- Lower end of a servo motor that stands on a screw's bearing housing; it must line the motor up with the screw.
- Datum: top of the bearing housing, on the shaft's axis, front at −y. That housing has a 36 mm bore, 5.5 mm deep; a 25 mm coupling ends 8.5 mm below the datum.
- Motor housing above: 68.5 mm bore, footprint 81.8 mm wide from y = −39 to 41.4. In front of y = −26 it steps in 2.5 mm on each side, for a front cover that also laps this part.
- Shaft bearing: 12 × 28 × 8 mm, lower face at 1.5 mm, on a wave washer that lifts it with 40 N. It must slide.
- Coils start at 16.5 mm.
- Four M5 tie bolts pass at (±24, −33.5) and (±25, 35.5), with 3 kN each. Two M3 screws go up into the motor housing at (±36.7, −12), and nothing may stand proud below.
- Motor torque: 2.5 N m. 8,000 a year.

Alignment is the task, so the two locating diameters and the bearing seat are turned on one die-casting in A380.

- A pilot 35.96 mm across and 5 mm long enters the bearing housing. It stays 3.5 mm above the coupling.
- A ring 68.46 mm across and 3 mm high enters the motor housing.
- A hub rises to 9.5 mm, just level with the bearing, and stays 7 mm below the coils. Its 28.01 mm seat lets the outer ring slide on the washer. The 22 mm hole below leaves a ledge for the washer.

The plate is 3 mm thick and follows the motor housing's footprint. The two M3 holes are countersunk 0.2 mm deeper than the heads need, so the underside seats fully.

CAD program (CadQuery, mm):

```python
"""Motor flange."""

import math
import cadquery as cq

DRAFT = 1  # degrees; also the motor housing's taper
LEAN = math.tan(math.radians(DRAFT))
LEAD_IN, CAST_R = 0.5, 0.8
CLEAR = {3: 3.4, 4: 4.5, 5: 5.5, 6: 6.6, 8: 9}  # ISO 273 medium
SINK = {3: 6.72, 4: 8.96}  # ISO 10642 heads
PILOT_PLAY = 0.04
FLANGE_Z, FLANGE_T, CAP_Z = 360.5, 3, 455
MOTOR_Z = FLANGE_Z + FLANGE_T
HEAD_W = 85
HEAD_BACK = 43
HEAD_R = 5
SEAM_Y = -26
COVER_WALL = 2.5
HOUSING_FRONT = -39
PILOT_D = 36
PILOT_L = 5
TIE_BOLTS = [(sx * x, y) for sx in (-1, 1) for x, y in ((24, -33.5), (25, 35.5))]
TIE_M = 5
RADIAL = (12, 28, 8)  # 6001
WAVE_H = 1.5
MOTOR_BORE = 68.5
RING_H = 3
RING_WALL = 3
HUB_D = 36
HUB_BORE = 22
MOTOR_SCREWS = [(-36.7, -12), (36.7, -12)]
FLANGE_SINK = 0.2


def turned(*runs):
    """A turned piece, from runs of (radius, z)."""
    points = [p for run in runs for p in run]
    return cq.Workplane("XZ").polyline(points).close().revolve(360, (0, 0, 0), (0, 1, 0))


def both_sides(points):
    """The right half of an outline, and its mirror image."""
    return points + [(-x, y) for x, y in reversed(points)]


def half_width(z):
    return HEAD_W / 2 - (CAP_Z - z) * LEAN


def back(z):
    return HEAD_BACK - (CAP_Z - z) * LEAN


def side(y, z):
    """The front cover's outer flank, which leans in toward the front and toward the floor."""
    return half_width(z) - (SEAM_Y - y) * LEAN


def housing_plan(z):
    """The motor housing's outline at height z above the floor, with a rebate for the front cover on each side."""
    points = both_sides([
        (side(HOUSING_FRONT, z) - COVER_WALL, HOUSING_FRONT),
        (half_width(z) - COVER_WALL, SEAM_Y),
        (half_width(z), SEAM_Y),
        (half_width(z), back(z)),
    ])
    sketch = (
        cq.Sketch()
        .polygon(points + points[:1])
        .vertices("<Y")
        .fillet(1.5)
        .reset()
        .vertices(">Y")
        .fillet(HEAD_R)
        .reset()
    )
    return sketch.faces().val().outerWire()


PILOT_R = (PILOT_D - PILOT_PLAY) / 2
FLANGE_RING_R = (MOTOR_BORE - PILOT_PLAY) / 2
FLANGE_PILOT = [(PILOT_R - LEAD_IN, -PILOT_L), (PILOT_R, LEAD_IN - PILOT_L), (PILOT_R, 0)]
FLANGE_RING = [(FLANGE_RING_R - LEAD_IN, FLANGE_T + RING_H), (FLANGE_RING_R, FLANGE_T + RING_H - LEAD_IN), (FLANGE_RING_R, FLANGE_T)]
FLANGE_TROUGH = [(FLANGE_RING_R - RING_WALL - 0.3, FLANGE_T), (FLANGE_RING_R - RING_WALL, FLANGE_T + RING_H)]
FLANGE_HUB_H = WAVE_H + RADIAL[2]
FLANGE_HUB = [(HUB_D / 2 - 0.4, FLANGE_HUB_H), (HUB_D / 2, FLANGE_T)]
SLIDING_SEAT_R = (RADIAL[1] + 0.01) / 2
FLANGE_SEAT = [(SLIDING_SEAT_R + LEAD_IN, FLANGE_HUB_H), (SLIDING_SEAT_R, FLANGE_HUB_H - LEAD_IN), (SLIDING_SEAT_R, 0), (HUB_BORE / 2, 0), (HUB_BORE / 2, -PILOT_L)]

# The plate narrows toward its underside
plan = housing_plan(MOTOR_Z)
underside = plan.offset2D(-FLANGE_T * LEAN, "intersection")[0]
plate = cq.Solid.makeLoft([plan.moved(cq.Location((0, 0, FLANGE_T))), underside])

# The roots of the hub and of the ring's inner wall
roots = cq.selectors.BoxSelector(
    (-FLANGE_RING_R + 2, -FLANGE_RING_R + 2, FLANGE_T - 0.1),
    (FLANGE_RING_R - 2, FLANGE_RING_R - 2, FLANGE_T + 0.1),
    boundingbox=True,
)

flange = (
    cq.Workplane(obj=plate)
    .union(turned([(0, -PILOT_L)], FLANGE_PILOT, FLANGE_HUB[::-1], [(0, FLANGE_HUB_H)]))
    .union(turned(FLANGE_TROUGH, FLANGE_RING))
    .edges(roots)
    .fillet(CAST_R)
    .cut(turned([(0, FLANGE_HUB_H)], FLANGE_SEAT, [(0, -PILOT_L)]))
)
flange = (
    flange.copyWorkplane(cq.Workplane("XY", origin=(0, 0, FLANGE_T)))
    .pushPoints(TIE_BOLTS)
    .hole(CLEAR[TIE_M])
)
flange = (
    flange.copyWorkplane(cq.Workplane("YX"))
    .pushPoints([(y, x) for x, y in MOTOR_SCREWS])
    .cskHole(CLEAR[3], SINK[3] + 2 * FLANGE_SINK, 90)
)

result = flange
```
